Each of a drone's four steering units turns two parallel vanes as one piece, ±30° about a level hinge under the duct. We need 12 a year. Let x run along the hinge from the duct's axis and z upward from the hinge.

Inner end: a fixed 3 mm pin on the hinge line, x = 31.5 to 40.5, with a post behind it. Outer end: a servo's double horn, 30 × 6 × 3 mm, its inner face at x = 131, with screw holes 11 mm to each side. The servo's bracket, 17.2 mm wide and reaching from z = -13 to 26, fills the space behind it between the vanes.

The duct's bore ends at radius 160. Other units work at 90° on both sides, so stay between the upright planes at 45° to the hinge over the whole swing.

Air at 20 m/s loads the piece with 3.3 N. The servo gives 0.06 N m continuously. Clear 0.2 mm film will be glued on as the vanes' skin, from z = 5 to -43.

The servo's 0.06 N m sets where the hinge goes. With a chord of 56 mm I put it 12 mm behind the leading edge. Even if the air force moves back to mid-chord, 3.3 N × 16 mm = 0.053 N m.

The load is small, so each vane is only a frame in printed PETG: a nose spar, ribs and a 3 mm tail spar, with five windows that the film closes. The frame steps in by 0.2 mm behind the nose, so the film starts flush, with 4 mm of spar to glue it to. It prints standing on its leading edges.

The vanes stand 42 mm apart, which clears the servo's bracket through the swing. Two cross bars, 5.5 mm thick, join them. The inner one has a lug with a 3.4 mm hole for the pin. The outer one has a pocket 1.5 mm deep that takes the horn, so the pocket's sides carry the torque as well as the screws. The roots are raked from x = 33 to 64 to clear the neighbouring units.

The part in FreeCAD (millimetres):

```python
"""Vane pair. Two ribbed vanes and their two cross bars; x runs along the hinge."""

import math

import FreeCAD as App
import Part
from FreeCAD import Vector

GLUE_GAP = 0.2
M3_HOLE, M2_HOLE = 3.4, 2.4
VANE_Y, VANE_T = 21, 6.4
VANE_NOSE, VANE_THICKEST, VANE_TAIL = 12, 5, -44
VANE_EDGES = (2, 1.2)  # leading, trailing
VANE_ROOT, VANE_ROOT_TAIL, VANE_TIP = 33, 64, 159
VANE_WINDOWS = ((39, 76), (79, 92), (95, 107), (110, 125), (134, 152))
VANE_TAIL_SPAR = 3
CROSS_BAR_T, PIVOT_LUG_R = 5.5, 5
FILM_T = 0.2
FILM_LAP = 4
SERVO_X = 146  # seat of its ears
SPLINE_D = 4.8
HORN_TOP = 15
HORN_L = 30
HORN_W = 6
HORN_SCREW_Y = 11
HORN_POCKET = 1.5
HORN_X = SERVO_X - HORN_TOP
SIDES = (-1, 1)
X_AXIS = Vector(1, 0, 0)


def vane_root(z):
    return VANE_ROOT + (VANE_THICKEST - z) * (VANE_ROOT_TAIL - VANE_ROOT) / (VANE_THICKEST - VANE_TAIL)


def root_rib(z):
    return vane_root(z) + VANE_WINDOWS[0][0] - VANE_ROOT


def profile(x, *pieces):
    """Face across x from chains of (y, z) points: two make a line, three an arc."""
    edges = []
    for piece in pieces:
        points = [Vector(x, y, z) for y, z in piece]
        curve = Part.LineSegment(*points) if len(points) == 2 else Part.Arc(*points)
        edges.append(curve.toShape())
    return Part.Face(Part.Wire(edges))


def side_cutter(*points):
    """Prism through both vanes from (x, z) points."""
    corners = [Vector(x, -2 * VANE_Y, z) for x, z in points]
    return Part.Face(Part.makePolygon(corners + corners[:1])).extrude(Vector(0, 4 * VANE_Y, 0))


nose, flank, tail = VANE_EDGES[0] / 2, VANE_T / 2 - FILM_T, VANE_EDGES[1] / 2
lintel, sill = VANE_THICKEST - FILM_LAP, VANE_TAIL + VANE_TAIL_SPAR
bar_x = HORN_X + HORN_POCKET - CROSS_BAR_T

# the nose arcs leave the thickest point along z
run, rise = VANE_T / 2 - nose, VANE_NOSE - VANE_THICKEST
nose_r = (run**2 + rise**2) / (2 * run)
half_angle = math.asin(rise / nose_r) / 2
mid_y = VANE_T / 2 - nose_r * (1 - math.cos(half_angle))
mid_z = VANE_THICKEST + nose_r * math.sin(half_angle)
section = profile(
    VANE_ROOT,
    ((VANE_T / 2, VANE_THICKEST), (mid_y, mid_z), (nose, VANE_NOSE)),
    ((nose, VANE_NOSE), (-nose, VANE_NOSE)),
    ((-nose, VANE_NOSE), (-mid_y, mid_z), (-VANE_T / 2, VANE_THICKEST)),
    ((-VANE_T / 2, VANE_THICKEST), (-flank, VANE_THICKEST)),
    ((-flank, VANE_THICKEST), (-tail, VANE_TAIL)),
    ((-tail, VANE_TAIL), (tail, VANE_TAIL)),
    ((tail, VANE_TAIL), (flank, VANE_THICKEST)),
    ((flank, VANE_THICKEST), (VANE_T / 2, VANE_THICKEST)),
)
vane = section.extrude(Vector(VANE_TIP - VANE_ROOT, 0, 0))
left, right = [vane.translated(Vector(0, side * VANE_Y, 0)) for side in SIDES]
pair = left.fuse(right)

# the raked root clears the next pair; windows between the ribs
pair = pair.cut(side_cutter((VANE_ROOT, VANE_THICKEST), (VANE_ROOT, VANE_TAIL), (VANE_ROOT_TAIL, VANE_TAIL)))
for start, end in VANE_WINDOWS:
    pair = pair.cut(side_cutter((max(start, root_rib(lintel)), lintel), (max(start, root_rib(sill)), sill), (end, sill), (end, lintel)))

# inner cross bar with the pivot lug
inner_bar = Part.makeBox(CROSS_BAR_T, 2 * VANE_Y, VANE_NOSE - VANE_THICKEST, Vector(VANE_ROOT, -VANE_Y, VANE_THICKEST))
lug = profile(
    VANE_ROOT,
    ((-PIVOT_LUG_R, VANE_NOSE), (-PIVOT_LUG_R, 0)),
    ((-PIVOT_LUG_R, 0), (0, -PIVOT_LUG_R), (PIVOT_LUG_R, 0)),
    ((PIVOT_LUG_R, 0), (PIVOT_LUG_R, VANE_NOSE)),
    ((PIVOT_LUG_R, VANE_NOSE), (-PIVOT_LUG_R, VANE_NOSE)),
).extrude(Vector(CROSS_BAR_T, 0, 0))
inner_bar = inner_bar.fuse(lug).cut(Part.makeCylinder(M3_HOLE / 2, CROSS_BAR_T, Vector(VANE_ROOT, 0, 0), X_AXIS))

# outer cross bar with the horn's seat
outer_bar = Part.makeBox(CROSS_BAR_T, 2 * VANE_Y, VANE_NOSE - VANE_THICKEST, Vector(bar_x, -VANE_Y, VANE_THICKEST))
seat_l, seat_w = HORN_L + 4, 3 * PIVOT_LUG_R
seat = Part.makeBox(CROSS_BAR_T, seat_l, seat_w, Vector(bar_x, -seat_l / 2, 1.5 - seat_w / 2))
seat = seat.makeFillet(4, [e for e in seat.Edges if abs(e.Length - CROSS_BAR_T) < 1e-6])
outer_bar = outer_bar.fuse(seat)
outer_bar = outer_bar.cut(Part.makeCylinder(SPLINE_D / 2, CROSS_BAR_T, Vector(bar_x, 0, 0), X_AXIS))
for side in SIDES:
    outer_bar = outer_bar.cut(Part.makeCylinder(M2_HOLE / 2, CROSS_BAR_T, Vector(bar_x, side * HORN_SCREW_Y, 0), X_AXIS))

# the horn's pocket: a slot with a round hub
slot_end, slot_r = HORN_L / 2 + GLUE_GAP, HORN_W / 2 + GLUE_GAP
slot_y = slot_end - slot_r
hub_r = SPLINE_D / 2 + 1.2 + GLUE_GAP
hub_y = math.sqrt(hub_r**2 - slot_r**2)
pocket = profile(
    HORN_X,
    ((-slot_y, slot_r), (-hub_y, slot_r)),
    ((-hub_y, slot_r), (0, hub_r), (hub_y, slot_r)),
    ((hub_y, slot_r), (slot_y, slot_r)),
    ((slot_y, slot_r), (slot_end, 0), (slot_y, -slot_r)),
    ((slot_y, -slot_r), (hub_y, -slot_r)),
    ((hub_y, -slot_r), (0, -hub_r), (-hub_y, -slot_r)),
    ((-hub_y, -slot_r), (-slot_y, -slot_r)),
    ((-slot_y, -slot_r), (-slot_end, 0), (-slot_y, slot_r)),
).extrude(Vector(HORN_POCKET, 0, 0))
outer_bar = outer_bar.cut(pocket)

result = pair.fuse(inner_bar).fuse(outer_bar).removeSplitter()
Part.show(result)
```
